Each front caster of a robotic mower turns in two 608 ball bearings, one above the other in a plastic tower. This part keeps their outer rings apart; another one does the same for the inner rings.

- The gap between the bearings is 7 mm, and the inner rings' spacer has that same length.
- The bearings are 22 mm across. The bare side face of an outer ring lies between about 19 and 21.4 mm.
- Ribs in the tower's bore leave 21.9 mm; this part must slip past them.
- The inner spacer turns with the shaft and is 10 mm across.
- Load: up to 1 kN along the axis while the bearings are pressed in through it, and about 330 N when the mower is dropped.
- Some damp; 40,000 a year, two for each mower.

The job is a short ring with two square ends, so it is sawn from drawn aluminium tube and tumbled to take off the burrs. Nothing else needs machining.

The tube is 21 mm across with a 1 mm wall, so its end stands on the bare faces of the outer rings and keeps off the seals. It passes the ribs with 0.45 mm to spare all round, and stays 4.5 mm clear of the spacer that turns inside it.

Length is the one size that matters. It is 7 mm, like the inner spacer: if it were shorter, clamping the outer rings would load the balls sideways. The bearings' own play forgives only some hundredths of a millimetre, and no two saw cuts are quite alike. So this ring is ordered at 7.0 to 7.1 mm, which a good tube saw can hold, and the inner spacer at 6.9 to 7.0 mm. A little too long is the safer side: the lower bearing then takes the shaft's thrust alone, and the 330 N of a drop is only just within the 0.34 kN that so small a bearing may take along its axis, a quarter of its static rating of 1.37 kN.

The press force decides the strength. 1 kN on a ring of 63 mm² gives 16 MPa, far below what the alloy bears. A plastic ring would carry that too, but could creep and let the bearings loosen. Aluminium doesn't rust in the damp.

The part in OpenSCAD (millimetres):

```openscad
// Outer spacer.

$fn = 96;

CASTER_BEARING_Z = [98, 112];
OUTER_SPACER = [21, 1];  // outer diameter, wall
SPACER_L = CASTER_BEARING_Z[1] - CASTER_BEARING_Z[0] - 7;
eps = 0.01;

module ring(outer, inner, z0, z1) {
    translate([0, 0, z0])
        difference() {
            cylinder(d = outer, h = z1 - z0);
            translate([0, 0, -eps])
                cylinder(d = inner, h = z1 - z0 + 2 * eps);
        }
}

module spacer(outer, wall) {
    ring(outer, outer - 2 * wall, 0, SPACER_L);
}

spacer(OUTER_SPACER[0], OUTER_SPACER[1]);
```
